- Gives screws a hold along the inside of a dryer's cabinet walls, which are 10 mm PP sheet. Some cleats hold removable covers, others a cable duct.
- A cover has three M5 screws in a straight line, 185 mm apart, running 10 mm from the wall's inner face. A duct has two, 370 mm apart, driven toward the wall. Each lies flat on the cleat.
- Screws reach 9.8 to 16.5 mm deep. Covers are taken off for service, so the threads are used again and again.
- Room at the tightest place: 229 mm along the wall from the middle screw to the deck above. The process module's front plate stands 40 mm from the wall.
- Load: the heaviest cover weighs about 4 kg. If it hung on two cleats alone, each would carry 4 × 9.81 / 2 = 20 N.
- Places are on the left and right walls, upright, leaning or level.
- Damp air in the lower bay.
- 240 a year.

Since the walls are PP sheet, a PP cleat can be hot-gas welded straight onto them, with no screw through the cabinet's outside. I saw it from 20 mm square bar. That puts a cover's screws on the bar's middle, 10 mm from the wall, and leaves 20 mm free to the module's plate.

The three M5 threads are tapped right through the 20 mm. The longest screw reaches 16.5 mm, so none bottoms out. PP threads are soft, and even the shortest screw engages over 9.8 mm, nearly twice its diameter, for a load of only 20 N.

One 440 mm bar carries all three threads, of which a duct uses the outer two. Their 185 mm pitch then comes from the drilling jig; three separate blocks would leave it to the welder. The bar runs 35 mm past the outer screws and ends 9 mm short of the deck.

It is the same from either end, so it fits left or right.

CAD program (FreeCAD, mm):

```python
"""Cleat."""

import FreeCAD as App
import Part
from FreeCAD import Vector

CLEAT = 20
CLEAT_L = 440
CLEAT_PITCH = 185

cleat = Part.makeBox(CLEAT, CLEAT_L, CLEAT, Vector(-CLEAT / 2, -CLEAT_L / 2, -CLEAT))
holes = [Part.makeCylinder(5 / 2, CLEAT, Vector(0, y, -CLEAT)) for y in (-CLEAT_PITCH, 0, CLEAT_PITCH)]

result = cleat.cut(holes)
Part.show(result)
```
